- Two of these keep a sliding end stop in its channel on a robot's base. The slider moves 133 mm either way; the crash force runs along it into the end walls, not into the rails.
- Datum: the channel's centre line, at the level of the milled face beside it.
- Base: channel 68 mm wide and 11 mm deep, with at least 18 mm of flat face on each side, between end walls 396 mm apart.
- Slider: foot 54 mm wide and 10 mm high on the channel floor; neck 46 mm wide; above it, wings that pass 8 mm over the milled face.
- Grit and oil mist.
- Needed: 400 a year.

The wings leave 8 mm of height, so 6 mm sheet fits with 2 mm to spare, but only if nothing stands above it. Five M6 countersunk screws therefore lie flush. They sit 42 mm from the centre line, in the middle of the 16 mm that bears on the base.

Each rail is 26.5 mm wide. Its inner edge lies 23.5 mm from the centre line: 0.5 mm clear of the neck, and 3.5 mm over the foot. With 1 mm above the foot, the slider runs freely through some dirt but cannot lift out. The length of 392 mm leaves 2 mm at each end wall.

Laser-cut S235 is enough, since the rail only guides. The holes are drilled and countersunk in a jig, so that the gap to the neck comes out right, and the piece is blackened. Both rails are the same part, turned half round.

The model, in FreeCAD:

```python
"""Stop rail."""

import math
import FreeCAD as App
import Part
from FreeCAD import Vector

Z = Vector(0, 0, 1)

CLEAR = {3: 3.4, 4: 4.5, 5: 5.5, 6: 6.6, 8: 9, 10: 11, 12: 13.5, 16: 17.5, 24: 26}
SUNK_HEAD = {5: 11.2, 6: 13.44}  # ISO 10642

CRUSH_1_LENGTH = 110
TRAIL_W = 100
TRAIL_TRAVEL = 133
SLIDER_PLAY = 1
SHOE_T = 15
SHOE_NECK = 46
SHOE_SOCKET = 5
SLIDER_HALF = CRUSH_1_LENGTH / 2 - SHOE_SOCKET + SHOE_T
TRAIL_END = TRAIL_TRAVEL + SLIDER_HALF
RAIL_W = (TRAIL_W - SHOE_NECK - SLIDER_PLAY) / 2
RAIL_SCREWS = [(42, y) for y in (-176, -88, 0, 88, 176)]
SHEET_T = 6


def turned(profile):
    """Revolves a profile (radius, z) about the z axis."""
    points = [Vector(r, 0, z) for r, z in profile]
    face = Part.Face(Part.makePolygon(points + points[:1]))
    return face.revolve(Vector(0, 0, 0), Z, 360)


def sunk_hole(d, depth, sink):
    """A countersunk hole with its drill point, down from z = 0."""
    mouth = d / 2
    return turned([
        (0, -depth - mouth * math.tan(math.radians(31))),
        (mouth, -depth),
        (mouth, mouth - sink / 2),
        (sink / 2, 0),
        (0, 0),
    ])


t = SHEET_T
length = 2 * TRAIL_END - 4

sheet = Part.makeBox(RAIL_W, length, t, Vector(TRAIL_W / 2 - RAIL_W, -length / 2, 0))
corners = [e for e in sheet.Edges if abs(e.Length - t) < 1e-6]
sheet = sheet.makeFillet(3, corners)

tool = sunk_hole(CLEAR[6], t + 2, SUNK_HEAD[6])
sheet = sheet.cut([tool.translated(Vector(x, y, t)) for x, y in RAIL_SCREWS])

result = sheet.removeSplitter()
Part.show(result)
```
